A holding brake needs a fixed end plate, 50,000 a year, for its lined disc to be pressed against with 246 N; the contact ring is 56 x 48 mm and puts 2.6 Nm into the plate. Three M3 screws on a 62 mm circle at 30°, 150° and 270° clamp it to 5.2 mm spacers, a 31.6 mm hub turns in its middle, and the housing round it has a 70.8 mm bore. At 330° two 1 mm leads pass at 30.5 and 32.5 mm radius, and at 300° a small cable socket slides in from the rim; its neck is 4.9 mm wide, with a round end centred at 32 mm radius, and takes a panel of up to 2.9 mm.

I make the plate as thick as the socket's neck allows with a little play, 2.8 mm, because a stiff plate keeps the friction ring bearing all round. The springs' force arrives at 26 mm radius and leaves at 31 mm, so it bends the plate over only a short lever.

Steel S235 is blanked to 69 mm with a 34 mm bore, which clears the hub by 1.2 mm. The screws sit in open notches 3.4 mm wide. Closed holes would leave 1.8 mm of web at the rim, thinner than the sheet, and would tear or bulge in punching. Two more notches, 5 mm wide, take the leads and the socket's neck; the housing's bore then keeps the socket from sliding out.

Both faces are ground after blanking, so that the disc meets a flat surface and the spacers a square one, and the plate is zinc-plated.

CAD program (CadQuery, mm):

```python
"""Brake plate."""

import cadquery as cq

M3_CLEAR = 3.4
BRAKE_D = 69
BRAKE_CIRCLE = 62
BRAKE_SCREW_ANGLE = 30
BRAKE_SLOT_ANGLE = 330
BRAKE_SLOT_W = 5
PLATE_T = 2.8
PLATE_BORE = 34
BRAKE_PLUG_ANGLE = 300
NOTCH_AT = 32


def rim_notch(angle, width=BRAKE_SLOT_W):
    """Round-ended, and open to the rim."""
    return (
        cq.Workplane("XY")
        .polarArray(NOTCH_AT + 4, angle, 360, 1)
        .slot2D(8 + width, width)
        .extrude(PLATE_T)
    )


def brake_plate(bore, notch):
    """A disc with three open notches on the screw circle, and one for the coil's leads."""
    screw_notches = (
        cq.Workplane("XY")
        .polarArray(BRAKE_CIRCLE / 2 + 4, BRAKE_SCREW_ANGLE, 360, 3)
        .slot2D(8 + notch, notch)
        .extrude(PLATE_T)
    )
    return (
        cq.Workplane("XY")
        .circle(BRAKE_D / 2)
        .circle(bore / 2)
        .extrude(PLATE_T)
        .cut(screw_notches)
        .cut(rim_notch(BRAKE_SLOT_ANGLE))
    )


result = brake_plate(PLATE_BORE, M3_CLEAR).cut(rim_notch(BRAKE_PLUG_ANGLE))
```
